Cover the belt on the right side of a welding robot's forearm. Weld spatter lands on it, it bumps fixtures, and it must seal to IP54 on a flat gasket, 0.8 mm thick when squeezed.

The origin is the wrist's bend axis on the joint face; x is forward, z up. The forearm's rim is 11 mm wide. Its outline follows arcs joined by straight tangents: R57 about (0, 0), R700 about (-230, -604), R43 about (-252, 53), R35 about (-258, 2), and a hollow R200 about (-188, -225). M4 threads, 10 mm deep, stand at (-7.2, -51), (51.5, 0), (-9.6, 54.6), (-91.5, 76.6), (-175.5, 88.4), (-258.5, 89.9), (-289.4, 56.3), (-265.6, -26.5) and (-152.3, -22.6).

Pulleys stand 12.7 mm out of the joint face. The cover may stand out 25 mm. Build: 400 a year.

Spatter and knocks rule out a thin plastic shell, so I use cast aluminium, A356. For 400 a year a sand pattern is the cheapest tool for this curved outline. Only the joint face and the screw seats need machining.

The cover is 22 mm high with a 4 mm roof. That leaves 18 mm inside, 5.3 mm more than the pulleys need. The side wall is 12 mm thick, so it covers the whole 11 mm rim and the gasket. It also lets me round the outer edge to 15 mm, which slides off a fixture, without thinning the corner below the roof's 4 mm. The sides lean in by 2.4° to leave the mould.

Each of the nine screws sits in an 8 mm wide notch, open to the side, with 7 mm of metal under its head. A short M4 × 16 then reaches about 8 mm into the forearm, and no head stands out.

One notch needs more wall behind it. The screw at (-9.6, 54.6) lies 6.8 mm inside the outline, not 5.5 mm like the others, because the outline is straight there. The 12 mm wall alone would leave only 1.5 mm between its notch and the belt's room. A sand casting strays enough to break through there, and the seal would be lost. So a round boss, 16 mm wide, backs that notch and leaves 4.3 mm. I don't thicken the wall to 15 mm all round: the left cover is this one's mirror image, and the larger pulley on that side would rub on it. The boss clears that pulley by 5 mm.

CAD program (FreeCAD, mm):

```python
"""Right cover. Here the wrist's bend axis stands at x = 650. The joint face is y = 0, and the cover stands out toward -y."""

import math
import FreeCAD as App
import Part
from FreeCAD import Vector

FOREARM_LENGTH = 650  # x of the wrist's bend axis in this program
DRAFT = math.tan(math.radians(1.2))
CLEAR = {3: 3.4, 4: 4.5, 5: 5.5, 6: 6.6, 8: 9, 10: 11, 12: 13.5}


def polar(r, angle):
    return r * math.cos(math.radians(angle)), r * math.sin(math.radians(angle))


def arcs(circles, grow=0):
    """The arcs (start, middle, end) of a line led anticlockwise round circles (u, v, r). A negative r makes a hollow."""
    normals = []
    for (u0, v0, r0), (u1, v1, r1) in zip(circles, circles[1:] + circles[:1]):
        normals.append(math.atan2(v1 - v0, u1 - u0) - math.acos((r0 - r1) / math.hypot(u1 - u0, v1 - v0)))
    out = []
    for (u, v, r), enter, leave in zip(circles, normals[-1:] + normals, normals):
        sweep = (leave - enter) % math.tau if r > 0 else -((enter - leave) % math.tau)
        out.append([(u + (r + grow) * math.cos(a), v + (r + grow) * math.sin(a)) for a in (enter, enter + sweep / 2, leave)])
    return out


def outline(circles, y=0, grow=0):
    """The sketch inside those arcs and their tangents."""
    bends = [[Vector(u, y, v) for u, v in bend] for bend in arcs(circles, grow)]
    edges = []
    for bend, following in zip(bends, bends[1:] + bends[:1]):
        edges += [Part.Arc(*bend).toShape(), Part.LineSegment(bend[2], following[0]).toShape()]
    return Part.Face(Part.Wire(edges))


def along(circles, inset, angles):
    """Points inside an outline by so much, where it faces those angles on each of its circles."""
    return [(u + polar(r - inset, a)[0], v + polar(r - inset, a)[1]) for (u, v, r), some in zip(circles, angles) for a in some]


def rim_at(part, level):
    """The outer edges of the flat face at that y."""
    return [e for e in part.Edges if abs(e.CenterOfMass.y - level) < 0.01]


FORK = [(FOREARM_LENGTH, 0, 57), (420, -604, 700), (398, 53, 43), (392, 2, 35), (462, -225, -200)]  # side view of the forearm's rim and this cover: x, z, radius
FORK_RIM = 11
COVER_H, COVER_WALL, COVER_EDGE = 22, 4, 15
COVER_ANGLES = ((-98, 0), (71.5, 78.5, 85.5), (100, 175), (255,), (260,))
COVER_SPOTS = along(FORK, FORK_RIM / 2, COVER_ANGLES)
COVER_GRIP, NOTCH = 7, 8  # under the screws' heads, and the width of the notches that these lie in
NOTCHES = [[(*inner, NOTCH / 2), (*outer, NOTCH / 2)] for inner, outer in zip(COVER_SPOTS, along(FORK, -NOTCH, COVER_ANGLES))]
BOSS = [(x, z, NOTCH / 2 + COVER_WALL) for x, z, _ in NOTCHES[2]]  # backs the one notch that lies deeper, where the outline is straight


def cover_skin(way):
    """A side cover with its joint face on y = 0: way is 1 for the left one and -1 for the right."""
    skin = Part.makeLoft([outline(FORK, way * y, -y * 2 * DRAFT).OuterWire for y in (0, COVER_H)], True, True)
    return skin.makeFillet(COVER_EDGE, rim_at(skin, way * COVER_H))


def cover_room(way, past=1):
    room = Part.makeLoft([outline(FORK, way * y, -FORK_RIM - 1 - y * 2 * DRAFT).OuterWire for y in (-past, COVER_H - COVER_WALL)], True, True)
    room = room.makeFillet(3, rim_at(room, way * (COVER_H - COVER_WALL)))
    boss = Part.makeLoft([outline(BOSS, way * y, y * 2 * DRAFT).OuterWire for y in (-past - 1, COVER_H)], True, True)
    return room.cut(boss)


def cover_holes(way):
    return [Part.makeCylinder(CLEAR[4] / 2, COVER_GRIP, Vector(x, 0, z), Vector(0, way, 0)) for x, z in COVER_SPOTS]


cover = cover_skin(-1).cut(cover_room(-1))
cover = cover.cut([outline(notch, -COVER_GRIP).extrude(Vector(0, -COVER_H, 0)) for notch in NOTCHES])
cover = cover.cut(cover_holes(-1))

result = cover
Part.show(result)
```
